- Job: carry high-purity gas or vacuum through a panel, with a pipe coupled at each end.
- Datum: the panel's front face, where this part stops.
- Panel: 1.5 to 10 mm thick, hole 15.1 mm; the part's axis must stay within 0.5 mm of the hole's centre.
- Behind the panel: a jam nut, 9/16-18 UNF, 6.4 mm thick, countersunk to 14.8 mm at 90 degrees, pulling with 7 kN.
- Each end: coupling nut, 9/16-18 UNF, needing 15 mm clear from the tip; thread from 4.8 mm; gasket retainer on an 11.4 mm nose, then at most 12.2 mm up to the thread.
- Gasket 11.9 x 5.6 x 0.7 mm, dented by a bead on 7.85 mm, 0.4 mm proud; the coupling nut advances 0.18 mm, or 0.35 mm for copper.
- Bore 4.6 mm, 550 bar at room temperature and less when hot, dry nitrogen, argon, hydrogen and silane (which catches fire in air), bake-out at 450 °C, no gas traps.
- A spanner must hold it while the nuts are turned.
- At most 65 mm long and 25 mm across.
- 20,000 a year.

Gas purity and bake-out settle the material: 316 stainless, cut from drawn 3/4 inch hexagon bar, so the spanner flats come with the stock and there is no weld or casting pore. The blank is gun drilled and reamed straight through, then each port is turned and threaded in one chucking.

The hexagon is 7.9 mm thick and stops on the panel. The long end is 33 mm: 10 mm of panel and 6.4 mm of nut leave 16.6 mm for the coupling nut. The short end is 15.7 mm.

Thin sheet would lie over the 12.2 mm thread relief and sit 0.95 mm off centre, against a 0.5 mm root radius. A 14.5 mm pilot, 0.8 mm long, cuts that to 0.3 mm, and its 45 degree cone leads the hole on and clears the nut's countersink.

Each bead has a 1 mm radius and runs tangent into a 45 degree flare. At its foot, 6.2 mm inside 9.45 mm, 550 bar gives 139 MPa, below the 205 MPa yield of annealed 316 at room temperature. Hot steel yields sooner, so the pressure must be lower then.

The model, in FreeCAD:

```python
"""Body. z = 0 is the crest of the short end's bead; the panel's front face is at z = 23.6, and the long end points to +Z."""

import FreeCAD as App
import Part
from FreeCAD import Vector
from math import cos, radians, sin, sqrt, tan

THREAD_D = 14.29
BORE_D = 4.6  # one diameter from end to end
BEAD_D, BEAD_R, BEAD_PROUD = 7.85, 1, 0.4  # the long end has the same bead and flare
FLARE_ANGLE = 45
NOSE_D, NOSE_L, NOSE_R = 11.4, 3.1, 0.3  # takes the gasket's retainer
COLLAR_D, COLLAR_L = 12.2, 4.8  # leads the female nut onto the thread
NECK_D, NECK_R = 12.2, 0.5  # thread relief
SHORT_L, SHORT_NECK = 15.7, 3.2
LONG_L, LONG_NECK = 33, 2.5
PILOT_D, PILOT_L = 14.5, 0.8  # centres the body in a 19/32 inch (15.1) panel hole
HEX_AF, HEX_FACE_D, HEX_CHAMFER_ANGLE = 19.05, 18.8, 15
HEX_T = 7.9
LENGTH = SHORT_L + HEX_T + LONG_L
HEX_AC = HEX_AF / cos(radians(30))
BEAD_FOOT_D = BEAD_D + 2 * sqrt(BEAD_R**2 - (BEAD_R - BEAD_PROUD) ** 2)
FLARE_D = BEAD_D - 2 * BEAD_R * cos(radians(FLARE_ANGLE))  # the flare is tangent to the bead
FLARE_TOP = BEAD_R * (1 - sin(radians(FLARE_ANGLE)))
FLARE_END = FLARE_TOP + (FLARE_D - BORE_D) / 2 / tan(radians(FLARE_ANGLE))
COLLAR_START = NOSE_L + (COLLAR_D - NOSE_D) / 2  # steps and thread ends are chamfered at 45 degrees
THREAD_START = COLLAR_L + (THREAD_D - COLLAR_D) / 2
RUN_OUT = (THREAD_D - NECK_D) / 2
PILOT_FOOT = PILOT_L + (PILOT_D - NECK_D) / 2  # a cone leads the panel up out of the relief
PANEL_AT = SHORT_L + HEX_T


def hexagon(thickness):
    """A length of hexagon bar with its corners chamfered on both sides."""
    corners = [Vector(HEX_AC / 2 * cos(radians(a)), HEX_AC / 2 * sin(radians(a)), 0) for a in range(0, 360, 60)]
    bar = Part.Face(Part.makePolygon(corners + corners[:1])).extrude(Vector(0, 0, thickness))
    face_r = HEX_FACE_D / 2
    wide_r = face_r + thickness / tan(radians(HEX_CHAMFER_ANGLE))
    bar = bar.common(Part.makeCone(face_r, wide_r, thickness))
    return bar.common(Part.makeCone(wide_r, face_r, thickness))


def port(length, neck):
    """A male face seal end, from the crest of its bead at z = 0 to the hexagon."""

    def polyline(*points):
        return Part.makePolygon([Vector(x, 0, z) for x, z in points]).Edges

    def arc(*points):
        return [Part.Arc(*[Vector(x, 0, z) for x, z in points]).toShape()]

    c = cos(radians(45))
    edges = polyline((0, length), (0, FLARE_END), (BORE_D / 2, FLARE_END), (FLARE_D / 2, FLARE_TOP))
    edges += arc((FLARE_D / 2, FLARE_TOP), (BEAD_D / 2, 0), (BEAD_FOOT_D / 2, BEAD_PROUD))
    edges += polyline((BEAD_FOOT_D / 2, BEAD_PROUD), (NOSE_D / 2 - NOSE_R, BEAD_PROUD))
    edges += arc(
        (NOSE_D / 2 - NOSE_R, BEAD_PROUD),
        (NOSE_D / 2 - NOSE_R * (1 - c), BEAD_PROUD + NOSE_R * (1 - c)),
        (NOSE_D / 2, BEAD_PROUD + NOSE_R),
    )
    edges += polyline(
        (NOSE_D / 2, BEAD_PROUD + NOSE_R),
        (NOSE_D / 2, NOSE_L),
        (COLLAR_D / 2, COLLAR_START),
        (COLLAR_D / 2, COLLAR_L),
        (THREAD_D / 2, THREAD_START),
        (THREAD_D / 2, length - neck - RUN_OUT),
        (NECK_D / 2, length - neck),
        (NECK_D / 2, length - NECK_R),
    )
    edges += arc(
        (NECK_D / 2, length - NECK_R),
        (NECK_D / 2 + NECK_R * (1 - c), length - NECK_R * (1 - c)),
        (NECK_D / 2 + NECK_R, length),
    )
    edges += polyline((NECK_D / 2 + NECK_R, length), (0, length))
    return Part.Face(Part.Wire(edges)).revolve(Vector(0, 0, 0), Vector(0, 0, 1), 360)


short_end = port(SHORT_L, SHORT_NECK)
bar = hexagon(HEX_T).translated(Vector(0, 0, SHORT_L))
long_end = port(LONG_L, LONG_NECK)
long_end.Placement = App.Placement(Vector(0, 0, LENGTH), App.Rotation(Vector(1, 0, 0), 180))
pilot = Part.makeCylinder(PILOT_D / 2, PILOT_L, Vector(0, 0, PANEL_AT))
pilot_cone = Part.makeCone(PILOT_D / 2, NECK_D / 2, PILOT_FOOT - PILOT_L, Vector(0, 0, PANEL_AT + PILOT_L))

body = short_end.multiFuse([bar, long_end, pilot, pilot_cone]).removeSplitter()
body = body.cut(Part.makeCylinder(BORE_D / 2, LENGTH))

result = body.removeSplitter()
Part.show(result)
```
